In a robot's camera head, a cross shaft tilts two cameras. On the driven side, one part has to carry the shaft's bearing and seal in the wall of the head and hold the gearmotor.

Distances run outward along the shaft from the head's vertical axis:
- Head: stainless tube, 128 outside, 118 inside, with a 56.2 mm cross hole.
- Gearmotor: flat face at 30, four M4 threads 11 deep on a 44 mm circle, fitted from inside. Its peak torque is 17 N m.
- Shaft: 20 mm.
- Bearing 6804 (20 x 32 x 7) from 57 to 64.
- Lip seal 24 x 32 x 7 from 65 to 72.
- The camera's arm sits on the shaft. Its nose, 24 mm across, runs in the seal and bears on the bearing's inner ring at 64. The arm itself, 36 mm across, turns from 73 outward, and the camera's housing sweeps past from 77.
- The shaft's other bearing sits in the opposite wall and must be in line.
- Hose water outside, dry inside. 60 a year.

I turn a thick ring from 304, so that it can be welded into the stainless tube without a gasket. It is 56 mm across and runs from 30, where the motor's face sits, to 72, just 1 mm short of the turning arm.

From outside, a single 32 mm bore, 15 deep, takes seal and bearing. Its shoulder at 57 stops the bearing. Welding would pull two separate seats out of line, so this bore is finished together with the opposite one afterward. Inward of the shoulder the hole is 27 mm, clear of the shaft.

The motor hangs on four M4 screws that pass right through from outside, where a key reaches them. On the surface, heads and sealing washers would reach 77, where the housing sweeps past, so they sink into 8 mm counterbores, 6 deep. On the 44 mm circle these leave 2 mm of wall to the bore and 2 to the outside. At 17 N m each screw sees about 190 N.

CAD program (build123d, mm):

```python
"""Drive boss. Holds a bearing 6804 behind a lip seal; both bosses are bored in line once they are welded in."""

from math import acos, cos, radians, sin, tan
from build123d import *

CLEAR = {3: 3.4, 4: 4.5, 5: 5.5, 6: 6.6, 8: 9, 10: 11, 12: 13}
TILT_BOSS = (30, 72)
TILT_PCD = 44
TILT_SEAT = 57
TILT_SCREW_SEAT = 66
CUT = Mode.SUBTRACT


def polar(r, angle, centre=(0, 0)):
    return (centre[0] + r * cos(radians(angle)), centre[1] + r * sin(radians(angle)))


def circle_of(count, pcd, start=0, centre=(0, 0)):
    return [polar(pcd / 2, start + 360 * k / count, centre) for k in range(count)]


def outline(points):
    """A face through (x, y) corners; a third number rounds the corner, or chamfers it if negative."""
    corners = [Vector(p[0], p[1]) for p in points]
    cuts = []
    for k, (p, here) in enumerate(zip(points, corners)):
        back, on = (corners[k - 1] - here).normalized(), (corners[(k + 1) % len(points)] - here).normalized()
        size, half = (p[2] if len(p) > 2 else 0), acos(max(-1, min(1, back.dot(on)))) / 2
        reach = size / tan(half) if size > 0 else -size
        cuts.append((here + back * reach, here + (back + on).normalized() * (size / sin(half) - size) if size > 0 else None, here + on * reach))
    edges = []
    for (a, middle, b), after in zip(cuts, cuts[1:] + cuts[:1]):
        if (a - b).length > 1e-6:
            edges.append(Edge.make_line(a, b) if middle is None else Edge.make_three_point_arc(a, middle, b))
        if (b - after[0]).length > 1e-6:
            edges.append(Edge.make_line(b, after[0]))
    return Face(Wire(edges))


def disc(d, centre=(0, 0)):
    return Face(Wire.make_circle(d / 2, Plane((*centre, 0))))


def slab(faces, z0, z1, mode=Mode.ADD, on=Plane.XY):
    """Extrudes one face or several from z0 to z1 of a plane."""
    faces = faces if isinstance(faces, list) else [faces]
    add([Solid.extrude(face.moved(on.offset(z0).location), on.z_dir * (z1 - z0)) for face in faces], mode=mode)


def turned(profile, mode=Mode.ADD, on=Plane.XY):
    """Revolves (diameter, z) corners about z; a third number rounds or chamfers as in outline."""
    section = outline([(p[0] / 2, *p[1:]) for p in profile]).moved(Plane.XZ.location)
    add(Solid.revolve(section, 360, Axis.Z).moved(on.location), mode=mode)


def holes(points, d, z0, z1, on=Plane.XY):
    slab([disc(d, p) for p in points], z0, z1, CUT, on)


driven = True
stock = 0

with BuildPart() as part:
    (a, b), bore = TILT_BOSS, 32 - 2 * stock
    turned([(27, a), (56, a, -0.5), (56, b, -1), (bore, b, -0.5 - stock), (bore, TILT_SEAT), (27, TILT_SEAT)])
    if driven:
        holes(circle_of(4, TILT_PCD, 45), CLEAR[4], a, b)
        holes(circle_of(4, TILT_PCD, 45), 8, TILT_SCREW_SEAT, b)

result = part.part
```
